- Brings cooling water to the front face of a stone saw's blade.
- Datum: the spindle's axis, and the motor's front face, z = 0; x to the right, y up.
- Blade: 450 mm across, its front at z = 45.5. The clamping flange covers the inner 74 mm of radius.
- Inlet: a valve with an M14 x 1.5 thread, at x = 284, y = 120, z = 83, pointing up.
- It is fixed to the edge of a 2 mm ear on the guard's cover: x = 277, y = -30 to 20, z = 82 to 84.
- The guard's side ends at y = -105, x = 260; pass below it.
- Slab, straight cut: its top may be at y = -123.
- Slab, 45° cut: for every point of the part, the drop below the axis plus z must stay under 197.
- Water at 3 bar, with grit about. 60 a year.

The pipe has to go down outside the guard, under its edge and in to the blade, with little room below. One stainless tube, 14 x 2.5, bent at a radius of 30 mm, does it without a joint. The wall is thick enough for the valve's M14 thread to be cut straight on the tube, and leaves a 9 mm bore.

It runs down at x = 284, touching the ear for its weld, and turns inward at y = -113. There its top just clears the guard's side, and its underside, at -120, stays 3 mm above a slab in a straight cut.

The run lies at z = 66. In a 45° cut its worst point adds up to 113 + 66 + 10 = 189, under the 197 allowed.

The last 40 mm slant toward the blade and end at x = 70, 133 mm from the axis. That is outside the flange, with the mouth's near edge about 4.7 mm off the blade, so that the spin spreads the water to the rim.

CAD program (FreeCAD, mm):

```python
"""Water pipe."""

import math

import FreeCAD as App
import Part
from FreeCAD import Vector

SHEET = 2
BLADE_T = 3
BLADE_Z = 42.5
GUARD_R = 260
GUARD_SKIRT = 105
GUARD_Z = (4, 82)
PIPE = (14, 2.5)
PIPE_R = 30
PIPE_TOP = 120
PIPE_END = 70
PIPE_X, PIPE_Y, PIPE_Z, PIPE_EAR = GUARD_R + 24, -GUARD_SKIRT - 8, GUARD_Z[1] + SHEET / 2, (-30, 20)
PIPE_OFFSETS = (22, 13)  # of its run and its mouth from the blade's middle; the run clears a slab of 50 in a mitre


def pipe_path(top, z, side):
    """Down the guard's flank and under its skirt, to the blade's front (side 1) or back."""
    run, mouth = (BLADE_Z + BLADE_T / 2 + side * offset for offset in PIPE_OFFSETS)
    return [Vector(PIPE_X, top, z), Vector(PIPE_X, PIPE_EAR[0] - 10, z), Vector(PIPE_X, PIPE_Y, run), Vector(PIPE_END + 40, PIPE_Y, run), Vector(PIPE_END, PIPE_Y, mouth)]


def rounded_wire(points, radius):
    """An open polyline with an arc at each inner corner."""
    edges = []
    start = points[0]
    for before, corner, after in zip(points, points[1:], points[2:]):
        u = (before - corner).normalize()
        v = (after - corner).normalize()
        half = u.getAngle(v) / 2
        setback = radius / math.tan(half)
        arc_start = corner + u * setback
        arc_end = corner + v * setback
        arc_mid = corner + (u + v).normalize() * (radius / math.sin(half) - radius)
        edges.append(Part.LineSegment(start, arc_start).toShape())
        edges.append(Part.Arc(arc_start, arc_mid, arc_end).toShape())
        start = arc_end
    edges.append(Part.LineSegment(start, points[-1]).toShape())
    return Part.Wire(edges)


PIPE_PATH = pipe_path(PIPE_TOP, PIPE_Z, 1)
size = PIPE
path = PIPE_PATH
r = PIPE_R

spine = rounded_wire(path, r)


def sweep_circle(radius):
    """A solid round rod along the spine."""
    profile = Part.Wire([Part.Circle(path[0], path[1] - path[0], radius).toShape()])
    return spine.makePipeShell([profile], True, False)


result = sweep_circle(size[0] / 2).cut(sweep_circle(size[0] / 2 - size[1]))
Part.show(result)
```
